Eight leads, 2.5 to 4 mm thick, come up through the hollow spindle of a rover's arm and spread out to both sides above it. Guide them so that they don't chafe on the metal.

Datum is the top of the turret's base plate, on the spindle's axis.
- The plate has a 25.2 mm hole. The spindle's end fills it up to 6 mm below the datum; its bore is 15 mm.
- Plugs 9 mm across must pass one at a time.
- Two 4 mm posts, to which the leads are tied, stand 24 mm to either side and 4.5 mm back.
- An actuator swings overhead. Guide and leads together must stay below 60 mm.
- The block at the arm's root swings close in front. Its corner comes to 18.7 mm from the axis, at a height of 38 mm.

The only load is the pull of the leads as the arm moves. Dust and sun reach it. We need 2 a year, and it should go in without screws.

Plastic is kinder to moving leads than an aluminium edge, and two a year don't pay for a mould, so this is a PETG print.

A spigot of 24.8 mm reaches 5 mm into the plate's hole and stays 1 mm off the spindle. A collar of 28 mm rests on the plate and gives the glue a face. The throat is 16 mm, wider than the spindle's 15 mm bore, so a plug coming up meets no step.

From there the inside widens to 32 mm at a height of 50 mm, which leaves 10 mm for the leads to bend over the rim. The outside is 37 mm at the mouth and clears the tie posts by about 4 mm, and the arm's block by 1.3 mm.

It prints mouth down. The walls then lean inward by only about 10° and need no support, and the wide end stands on the bed. The rim is 2.5 mm thick, and the leads that bend over it are pulled as the arm moves. On square corners, the outer one about 84°, they would chafe, so both are rounded to 1 mm. The roundings overhang by 1 mm at most and need no support either, but they leave a flat only about 0.5 mm wide on the bed, so the funnel prints with a brim. Fine paper takes off the brim's traces and the layers' steps on the rim before the funnel is glued in.

CAD program (CadQuery, mm):

```python
"""Cable funnel."""

import cadquery as cq

SPINDLE_D = 25
SPINDLE_BORE = 15

FUNNEL_H = 50
RIM_ROUND = 1  # the leads bend over both of the rim's edges

throat, r = SPINDLE_BORE / 2 + 0.5, SPINDLE_D / 2
profile = [
    (throat, -5),
    (r - 0.5, -5),
    (r - 0.1, -4.5),
    (r - 0.1, 0),
    (r + 1.5, 0),
    (r + 1.5, 8),
    (18.5, FUNNEL_H),
    (16, FUNNEL_H),
    (throat, 4),
]

result = (
    cq.Workplane("XZ")
    .polyline(profile)
    .close()
    .revolve(360, (0, 0, 0), (0, 1, 0))
    .faces(">Z")
    .edges()
    .fillet(RIM_ROUND)
)
```
